Two cabinet doors meet in the middle of an opening 450 mm high, between a sill and a lintel of steel tube. We need the upright that they close against and latch to.

Measure from the opening's middle and from the plane of the doors' back edges. The doors end 2 mm either side of the middle. Each has a latch cam that swings in 7 mm behind that plane, 253 mm above the sill, and reaches to 10 mm from the middle. The upright also takes the frame's earth lead: a ring terminal with an M4 × 6 screw, on the cabinet side, near the bottom and clear of the cams.

Allow for someone tugging at both latched doors with 200 N each. It is joined for good to the painted steel frame. Volume is 120 a year.

A flat bar does this job: S235, 40 × 6 mm, sawn to 450 mm to fit between sill and lintel, where it is welded.

The cams leave 7 mm behind the doors. A 6 mm bar keeps 1 mm free, so they can swing in without rubbing. At 40 mm wide, the bar lies 18 mm behind each door's edge and gives each cam 10 mm to hook on.

With both doors tugged, 400 N acts 253 mm up a bar with fixed ends. The moment is largest at the upper end, 400 × 253² × 197 / 450² = 24,900 N mm, and the section modulus is 40 × 6² / 6 = 240 mm³. That gives 104 MPa against a yield of 235 MPa.

The earth thread is M4, right through, 55 mm above the sill and 10 mm off the middle. That is well below the cams, and the 6 mm bar takes all of the short screw's thread. The bar is painted with the frame after welding, and paint under the ring terminal would insulate it. So the thread and a 12 mm circle round it on the cabinet side are masked before painting, and the terminal lies on bare steel.

The model, in build123d:

```python
"""Door stop. The origin is the bar's own middle, 3 mm behind the plane of the doors' back edges; +y points into the cabinet and z up."""

from build123d import *

def both(size):
    return (-size, size)


TUBE_H = 60
FRAME_Z = 120
STOP_W, STOP_T = 40, 6  # the bar behind the doors
FRAME_EARTH_AT = (10, -170)
CONSOLE_Z = 630
FACING = {"+x": ((0, 1, 0), (1, 0, 0)), "-x": ((0, -1, 0), (-1, 0, 0)), "+y": ((-1, 0, 0), (0, 1, 0)),
          "-y": ((1, 0, 0), (0, -1, 0)), "+z": ((1, 0, 0), (0, 0, 1)), "-z": ((1, 0, 0), (0, 0, -1))}
DOWN = (Align.CENTER, Align.CENTER, Align.MAX)
CUT = Mode.SUBTRACT


def on(side, level, points=((0, 0),)):
    """Places on the face that looks toward side; points give the other two coordinates, in the order x, y, z."""
    k = "xyz".index(side[1])
    return [Plane((*p[:k], level, *p[k:]), *FACING[side]).location for p in points]


def block(x, y, z, mode=Mode.ADD, r=0):
    """A box; each size is a width about 0 or a span (from, to). r rounds its upright edges."""
    spans = [s if isinstance(s, tuple) else both(s / 2) for s in (x, y, z)]
    with BuildSketch(Plane.XY.offset(min(spans[2]))) as outline:
        with Locations((sum(spans[0]) / 2, sum(spans[1]) / 2)):
            Rectangle(*(abs(b - a) for a, b in spans[:2]))
        if r:
            fillet(outline.vertices(), r)
    extrude(outline.sketch, abs(spans[2][1] - spans[2][0]), mode=mode)


def holes(places, d, depth):
    with Locations(*places):
        Cylinder(d / 2, depth, align=DOWN, mode=CUT)


with BuildPart() as bar:
    block(STOP_W, STOP_T, CONSOLE_Z - FRAME_Z - TUBE_H)
    holes(on("+y", STOP_T / 2, [FRAME_EARTH_AT]), 4, STOP_T)  # M4 for the earth lead; mask it and a 12 mm circle round it on this face before painting

result = bar.part
```
